Front half of a drone's tilting camera head, which also houses the tilt servo. Datum: the tilt axis at the head's middle; x left, y aft, z up, in mm.
- The head turns 90° about x on two fixed trunnions, 6.0 across, that reach in to x = ±12.4. The yokes' faces are at x = ±13.6.
- The rear half, with 1.0 walls, meets this one at y = 0. Its two 1.4 screws come from behind at x = -2.4, z = ±5.9.
- The servo fills x from -11.4 to 3.6, y from -3.1 to 10.2 and z ±3.1.
- The camera module is 8 x 8 x 2.2 with corners of 1.6 radius, and has a barrel 5.6 across and 1.4 long. The horizon must be true within 1°.
- The face also shows a 5 mm trim lens and a 7.4 x 3 x 0.5 cover glass.
- Clear swing: radius 15 about the axis.
- 60,000 a year.

Splitting the head on the tilt axis lets each half carry half of both 6.2 mm trunnion holes, so the tool needs no side cores. It is an ABS moulding drawn forward, 26.8 mm wide, which leaves 0.2 mm to each yoke.

The servo takes the right and middle. The camera sits to the left, at x = 5.9, so that its leads have room behind it. Two ribs hold its body with 0.03 mm a side at their tips, which their draft narrows to 0.007 mm at the face. Between its rounded corners the body is straight for 4.8 mm, so that allows 0.014/4.8, or 0.17° of roll. The head's 0.2 mm of play on its trunnions, whose ends are 24.8 mm apart, adds 0.2/24.8, or 0.46°. That makes 0.63°, within the 1° asked. A body over 8.01 mm would bind before it seats, so measure the modules before the tool is cut.

A ring round the lens stands 2.6 mm proud of the face and guards the glass. Its mouth flares to 9.7 mm, so the rim stays out of view to more than 60° off the axis. The ring's lower edge swings at 13.3 mm radius, inside the 15 mm.

Two more ribs stop the servo's nose. Four corner tongues reach 1.4 mm into the rear half and line the two up before the screws are driven.

The part in CadQuery (millimetres):

```python
"""Camera front."""

import math
import cadquery as cq

WALL = 1.1
THIN = 1.0
RIB = 1.0
DRAFT, PIN_DRAFT = 1.0, 0.6
FIT = 0.2
SMALL_PILOT = 1.1
SMALL_BOSS = 3.1
HEAD_FRONT = [(0, 13.4, 9.3, 2.8), (-6.1, 13.2, 9.1, 2.8), (-8.2, 11.7, 8.2, 2.9)]  # y, half width, half height, corner
HEAD_REAR = [(0, 13.4, 9.3, 2.8), (6, 13.2, 9.1, 2.8), (11.6, 13.0, 6, 1.6)]
LENS, LENS_RING, LENS_FRONT, LENS_BARREL = (5.9, -1.9), 5.8, -10.8, 5.6
SIDE_LENS, SIDE_LENS_D = (-7.4, -2.5), 5  # trim: there is no second sensor behind it
WINDOW, WINDOW_SIZE = (4.4, 7.4), (7.4, 3)
HEAD_SCREWS = [(-2.4, 5.9), (-2.4, -5.9)]
TRUNNION = 6
SERVO_HALF = 3.1
MODULE, MODULE_THICK, MODULE_PLAY = 8, 2.2, 0.03  # its nest keeps the horizon within a degree


def tan(angle):
    return math.tan(math.radians(angle))


def block(x0, x1, y0, y1, z0, z1):
    return cq.Workplane(origin=(x0, y0, z0)).box(x1 - x0, y1 - y0, z1 - z0, centered=False)


def peg(root, tip, d, draft=PIN_DRAFT):
    """A boss or core pin: d across at its tip, thicker toward its root."""
    root = cq.Vector(root)
    way = cq.Vector(tip) - root
    if not draft:
        return cq.Workplane(obj=cq.Solid.makeCylinder(d / 2, way.Length, root, way))
    return cq.Workplane(obj=cq.Solid.makeCone(d / 2 + way.Length * tan(draft), d / 2, way.Length, root, way))


def bore(start, end, d):
    return peg(start, end, d, 0)


def pilot(mouth, floor, d):
    """A cored hole for a tapping screw: d across halfway down."""
    return peg(mouth, floor, d - (cq.Vector(floor) - cq.Vector(mouth)).Length * tan(DRAFT), DRAFT)


def pad(x, z, wide, long, root, tip, corner=0.0, draft=PIN_DRAFT):
    """A rib or pocket: wide x long at its tip, larger toward its root. Root and tip are measured forward."""
    grow = abs(tip - root) * tan(draft)
    sections = []
    for level, more in ((root, grow), (tip, 0)):
        section = cq.Sketch().rect(wide + 2 * more, long + 2 * more)
        if corner:
            section = section.vertices().fillet(corner + more)
        sections.append(section.moved(cq.Location(cq.Vector(x, z, level))))
    return cq.Workplane("XZ").placeSketch(*sections).loft(ruled=True)


def head_shell(rows, inset=0.0):
    """Half of the head: ruled through octagons. With an inset, its room, which runs out past the split."""
    way = math.copysign(1, rows[-1][0])
    wires = []
    for k, (y, wide, high, corner) in enumerate(rows):
        y -= way * inset * (1, 0.35, 1)[k]
        shrink = inset * (1, 1, 0.6)[k]
        w, h, c = wide - (inset if way > 0 else shrink), high - shrink, corner - 0.58 * shrink
        octagon = [(w, h - c), (w - c, h), (c - w, h), (-w, h - c), (-w, c - h), (c - w, -h), (w - c, -h), (w, c - h)]
        wires.append(cq.Wire.makePolygon([cq.Vector(x, y, z) for x, z in octagon], close=True))
    return cq.Workplane(obj=cq.Solid.makeLoft(wires, True))


def trunnion_holes():
    return bore((11.5, 0, 0), (15, 0, 0), TRUNNION + 0.2).mirror("YZ", union=True)


def along(at, y):
    return (at[0], y, at[1])


FACE_Y = HEAD_FRONT[-1][0]
MODULE_Y = FACE_Y + WALL

lens_cone = cq.Solid.makeCone(
    LENS_RING - 0.95,
    LENS_BARREL / 2 + 0.7,
    FACE_Y - LENS_FRONT - 0.2,
    cq.Vector(along(LENS, LENS_FRONT)),
    cq.Vector(0, 1, 0),
)

part = (
    head_shell(HEAD_FRONT)
    .union(pad(*WINDOW, WINDOW_SIZE[0] + 2.2, WINDOW_SIZE[1] + 2.2, 0, -FACE_Y + 0.4, 0.9, DRAFT))
    .union(peg(along(LENS, FACE_Y + 2.5), along(LENS, LENS_FRONT), 2 * LENS_RING, 2))
    .union(peg(along(SIDE_LENS, FACE_Y + 2), along(SIDE_LENS, FACE_Y - 0.5), SIDE_LENS_D + 2.2, 3))
    .cut(head_shell(HEAD_FRONT, WALL))
    .cut(cq.Workplane(obj=lens_cone))
    .cut(bore(along(LENS, LENS_FRONT), along(LENS, FACE_Y + 1.5), LENS_BARREL + FIT))
    .cut(bore(along(SIDE_LENS, FACE_Y - 1), along(SIDE_LENS, FACE_Y), SIDE_LENS_D + FIT))
    .cut(pad(*WINDOW, WINDOW_SIZE[0] + FIT, WINDOW_SIZE[1] + FIT, 10, -FACE_Y, 0.4, 0))
)

# screw bosses, and ribs that hold the servo's nose
inside = head_shell(HEAD_FRONT, THIN / 2)
for at in HEAD_SCREWS:
    part = (
        part.union(peg(along(at, FACE_Y + 0.5), along(at, 0), SMALL_BOSS))
        .union(pad(at[0], 1.3 * at[1], 2.4, 3, -FACE_Y - 0.5, 0).intersect(inside))
        .cut(pilot(along(at, 0), along(at, FACE_Y + 2.5), SMALL_PILOT))
    )
nest = MODULE / 2 + MODULE_PLAY
for x in (-9, LENS[0] - nest - RIB / 2 - 0.1):
    part = part.union(pad(x, 0, RIB, 5, -FACE_Y - 0.5, SERVO_HALF + FIT / 2))

# two ribs square the camera module, and a tongue in each corner locates the rear half
for side, thick in ((1, RIB), (-1, 3)):
    rib = pad(LENS[0], LENS[1] + side * (nest + thick / 2), MODULE - 2, thick, -FACE_Y - 0.5, -MODULE_Y - MODULE_THICK)
    part = part.union(rib.intersect(inside))
_, wide, high, corner = HEAD_FRONT[0]
room = [
    inside.intersect(block(-20, 20, -20, 0, -20, 20)),
    head_shell(HEAD_REAR, THIN + 0.08).intersect(block(-20, 20, 0, 20, -20, 20)),
]
for x, z in ((1, 1), (1, -1), (-1, 1), (-1, -1)):
    tongue = (
        pad(0, 0, 2.4, RIB, -FACE_Y - 0.5, -1.4)
        .rotate((0, 0, 0), (0, 1, 0), -45 * x * z)
        .translate((x * (wide - corner / 2 - 0.8), 0, z * (high - corner / 2 - 0.8)))
    )
    for half in room:
        part = part.union(tongue.intersect(half))

result = part.cut(trunnion_holes())
```
